A wall-type junction box on a machine's post holds 380 V, 24 V and earth terminals. This part closes its front.

Requirements, from the middle of the opening:
- The box is 300 mm wide and 400 mm high outside. Its front edge is flat all round: 28 mm lips at left and right, 2 mm sheet edges at top and bottom.
- M5 nuts sit in the lips at ±132 mm across and ±160 mm in height.
- It may stand out at most 10 mm past the box on any side, and 10 mm in front.
- It must open only with a tool, and come right off for wiring.
- It must stand knocks from passing board and keep settling dust out; the hall is dry.
- 30 a year.

The box already has flat lips, so the lid can be a flat sheet with no bends: 300 x 400 mm, flush with the box, in 2 mm DC01. At 1.9 kg one hand holds it while the other starts a screw. It is laser-cut and powder coated.

The four holes are 6.6 mm for M5 screws. The 0.8 mm of play each way takes up the scatter of a bent and welded box, and the 9.5 mm screw heads still cover the holes. The corners are rounded to 4 mm so that they do not cut hands.

There is no seal. The sheet lies on lips and end edges all round, which suits settling dust but not water.

The screws alone give the lid no sure earth: the powder coat parts it from the screw heads and the lips, so a loose 380 V wire could make it live. An M6 stud is therefore welded to the middle of its inside before coating, and stud and foot are masked to keep them free of paint. It reaches 16 mm into the 150 mm deep box. A toothed washer and a nut hold a 4 mm² green-yellow lead on it, which runs to an earth terminal in the box and is long enough to lay the lid aside; the lead comes off the stud when the lid must come right off.

CAD program (build123d, mm):

```python
"""Junction lid."""

from functools import cache
from build123d import *

CLEAR = {3: 3.4, 4: 4.5, 5: 5.5, 6: 6.6, 8: 9, 12: 14}
JUNCTION = (300, 400, 150)
JUNCTION_LIP = 28
JUNCTION_SCREW_GAP = 320
SHEET_T = 2
EARTH_STUD = (6, 16)  # M6, and its length
HANG = (Align.CENTER, Align.CENTER, Align.MAX)
BOTH = (-1, 1)


def pattern(w, h, x=0, y=0):
    return [(x + i * w / 2, y + j * h / 2) for i in BOTH for j in BOTH]


def pierce(points, d):
    """Round holes in a sketch."""
    with Locations(*points):
        Circle(d / 2, mode=Mode.SUBTRACT)


LID_SCREWS = pattern(JUNCTION[0] - 2 * JUNCTION_LIP + 20, JUNCTION_SCREW_GAP)


@cache
def make_junction_lid():
    with BuildPart() as lid:
        with BuildSketch():
            RectangleRounded(*JUNCTION[:2], 2 * SHEET_T)
            pierce(LID_SCREWS, CLEAR[6])
        extrude(amount=SHEET_T)
        Cylinder(EARTH_STUD[0] / 2, EARTH_STUD[1], align=HANG)  # welded to the inside, z = 0, and kept free of paint
    return lid.part


result = make_junction_lid()
```
